The little finger of our robot hand grips with its middle segment as well as its tip, and needs a soft surface there. The printed segment has a flat recess, 6.4 mm along the finger and 14.4 mm across, with 2.2 mm corner radii and 1.1 mm deep. On its floor lies a self-adhesive touch sensor film, 6 by 14 mm and 0.3 mm thick, that must feel the grip through your part. One long edge of the film has a notch, 1.6 mm deep and 3.4 mm wide, where its lead goes down through an opening in the floor.

With the finger curled round a bar the force reaches 74 N. Hands, tools and slightly oily parts get held. Technicians must be able to replace it without a workshop. 100 a year.

Whatever is gripped has to bear on the soft part and not on the segment round it, or the sensor feels nothing. With 0.3 mm of film in a 1.1 mm recess, a 1.5 mm sheet stands 0.7 mm proud.

The outline is the film's own without its notch, 6 by 14 mm with 2 mm corners, so the whole sensing area is covered and 0.2 mm stays free all round. The sheet simply bridges the notch. Without the notch, 80.6 - 5.4 = 75 mm² of film backs it. At 74 N the pressure is 74 / 75 mm² = 1.0 MPa, which rubber of this thickness stands.

I choose NBR because it tolerates oil. A flat shape at 100 a year needs no mould: it is laser-cut from sheet. It is stuck to the film with adhesive film, so a worn one can be peeled off by hand.

CAD program (build123d, mm):

```python
"""Short pad."""

from math import acos, sin, tan
from types import SimpleNamespace as Set
from build123d import *

MIDDLE = {"Short": 29, "Medium": 39, "Long": 43}  # middle joint to end joint
PAD = 1.5
TIP_PAD = Set(x=5.5, z=18.2, slant=15, length=18, wide=14)
MIDDLE_PAD_W, MIDDLE_PAD_FROM, MIDDLE_PAD_SHORT = 14, 12.5, 10.5


def outline(corners):
    """A face through corners (u, v), or (u, v, radius) where they are rounded."""
    spots, ends = [Vector(*c[:2]) for c in corners], []
    for k, (c, p) in enumerate(zip(corners, spots)):
        a, b = (spots[k - 1] - p).normalized(), (spots[(k + 1) % len(spots)] - p).normalized()
        half, r = acos(max(-1, min(1, a.dot(b)))) / 2, c[2] if len(c) > 2 else 0
        ends.append((p + a * (r / tan(half)), p + (a + b).normalized() * (r / sin(half) - r), p + b * (r / tan(half))) if r else (p, p, p))
    return joined(ends)


def joined(arcs):
    edges = []
    for (a, mid, b), (following, _, _) in zip(arcs, arcs[1:] + arcs[:1]):
        if (a - b).length > 1e-6:
            edges.append(Edge.make_three_point_arc(a, mid, b))
        if (following - b).length > 1e-6:
            edges.append(Edge.make_line(b, following))
    return Face(Wire(edges))


def oblong(u0, u1, v0, v1, r=0.0):
    return outline([(u0, v0, r), (u1, v0, r), (u1, v1, r), (u0, v1, r)])


def sketch_plane(axis, level):
    """Sketches across X are drawn in y and z, across Y in x and z, across Z in x and y."""
    return {"X": Plane.YZ.offset(level), "Y": Plane.XZ.offset(-level), "Z": Plane.XY.offset(level)}[axis]


def pad(sketch, axis, start, end, at=Location(), mode=Mode.ADD):
    way = Plane(at).from_local_coords(getattr(Axis, axis).direction) - at.position
    return extrude(at * sketch_plane(axis, min(start, end)).location * sketch, abs(end - start), dir=way, mode=mode, clean=False)


def middle_pad_length(size):
    return MIDDLE[size] - MIDDLE_PAD_FROM - MIDDLE_PAD_SHORT


def middle_pad(size, grow=0.0):
    half = middle_pad_length(size) / 2 + grow
    return oblong(-half, half, -MIDDLE_PAD_W / 2 - grow, MIDDLE_PAD_W / 2 + grow, 2 + grow)


def tip_pad(grow=0.0):
    return oblong(-TIP_PAD.length / 2 - grow, TIP_PAD.length / 2 + grow, -TIP_PAD.wide / 2 - grow, TIP_PAD.wide / 2 + grow, 2.5 + grow)


def pad_outline(size):
    return tip_pad() if size == "Tip" else middle_pad(size)


size = "Short"

with BuildPart() as rubber:
    pad(pad_outline(size), "Z", 0, PAD)

result = rubber.part
```
